- Closes the top of an upright steel tube against damp and fibre dust.
- Tube: 180 x 100 mm outside, 5 mm wall, 10 mm outer corners, sawn square. Steel, can be welded.
- The tube is vented lower down, so no pressure builds up inside.
- No working load; it should stand a knock or a tool laid on it.
- Another machine passes 60 mm above the tube's end.
- The joint has to be continuous, and must not stand out past the tube's sides.
- The whole is annealed after welding, then painted.
- 20 pieces a year.

A plate as large as the tube would leave the weld nowhere to lie except outside its faces. This one is 175 x 95 mm, so its edge runs along the middle of the 5 mm wall. That leaves a 2.5 mm step along the sides for the bead, and as much wall under the plate to carry it.

It is laser-cut from 6 mm S235, the same steel as the tube, so both weld and anneal alike. The 10 mm corners still cover the tube's opening: there the step widens to 3.5 mm, and 1.5 mm of wall is left under the plate. Six millimetres is stiff enough for knocks and takes only a small part of the 60 mm above.

The plate needs no holes, as the tube has its own vents, and it is painted with the tube.

CAD program (CadQuery, mm):

```python
"""Column cap."""

import cadquery as cq

CAP_T = 6
COLUMN_W, COLUMN_D, COLUMN_WALL, COLUMN_CORNER = 180, 100, 5, 10

wide = COLUMN_W
deep = COLUMN_D
wall = COLUMN_WALL
corner = COLUMN_CORNER

cap = (
    cq.Workplane("XY")
    .box(wide - wall, deep - wall, CAP_T, centered=(True, True, False))
    .edges("|Z")
    .fillet(corner)
)

result = cap
```
